When the robot docks, sprung fingers press on two copper contacts in its nose. Design the body that carries these contacts and insulates them from the frame.

Datum: the point on a vertical steel mounting plate's outer face midway between its two threads. The plate has M5 threads 128 mm apart on a level line, and between them a 110 × 26 mm window for the live studs and cable lugs.

Each contact is 44 × 28 × 5 mm with R6 corners, centred 32 mm to either side. Two M5 studs, 22 mm apart on the level line, run back from it and take nuts behind. The contact faces must stand 24 mm out from the plate.

The cover around has an opening of 150 × 44 mm. The charger gives 54.6 V and 30 A; each finger presses with about 50 N. Dry hall, 200 robots a year.

At 200 a year a mould wouldn't pay for so simple a block, so it is milled from GPO-3 glass-polyester laminate in two set-ups. Acetal would insulate too, and machines more cleanly. But it burns readily, with only an HB rating under UL 94, and a worn or dirty contact runs hot: 20 milliohms at 30 A give 18 W. So an acetal block would be a fire risk, while GPO-3 is rated V-0. The laminate needs carbide tools, and its glass dust must be drawn off. It is bought as 25 mm sheet and faced to 20 mm, since such sheet varies in thickness by some tenths and the contacts' seats are only 1 mm deep.

The contacts are 5 mm thick and must end 24 mm out, so their seats lie at 19 mm. The block is 20 mm thick with seats sunk by 1 mm. Each seat has 0.3 mm of play all round and places the contact while its nuts are tightened.

The outline is 146 × 40 mm with R6 corners, 2 mm inside the cover's opening on every side. It overlaps the plate's window by 7 mm above and below, so the fingers' push goes into steel.

The live contacts end up 20 mm apart. About 5 mm of plastic separates each from the head of its mounting screw. All six holes are 5.5 mm, clear for M5.

The model, in CadQuery:

```python
"""Charge block, of GPO-3 laminate (UL 94 V-0). The origin is the brief's datum; x runs level, y points up and z points out from the plate."""

import cadquery as cq

CHARGE_BLOCK = (146, 40, 20)
CONTACT, CONTACT_Y, CONTACT_SUNK, CONTACT_HOLES, BLOCK_HOLES = (44, 28, 5), 32, 1, 22, 128
CLEAR = {3: 3.4, 4: 4.5, 5: 5.5, 6: 6.6, 8: 9, 10: 11, 12: 12.5}
NEAR, FAR = -1, 1
SIDES = {NEAR: "near", FAR: "far"}


def both(*values):
    return [s * v for v in values for s in SIDES]


wide, high, t = CHARGE_BLOCK
contact_seats = (
    cq.Sketch()
    .rarray(2 * CONTACT_Y, 1, 2, 1)
    .rect(CONTACT[0] + 0.6, CONTACT[1] + 0.6)
    .reset()
    .vertices()
    .fillet(6.3)
)
insulator = (
    cq.Workplane("XY")
    .box(wide, high, t, centered=(True, True, False))
    .edges("|Z")
    .fillet(6)
    .faces(">Z")
    .workplane(origin=(0, 0, t))
    .pushPoints([(u, 0) for u in both(BLOCK_HOLES / 2)] + [(y + u, 0) for y in both(CONTACT_Y) for u in both(CONTACT_HOLES / 2)])
    .hole(CLEAR[5])
    .faces(">Z")
    .workplane(origin=(0, 0, t))
    .placeSketch(contact_seats)
    .cutBlind(-CONTACT_SUNK)
)

result = insulator
```
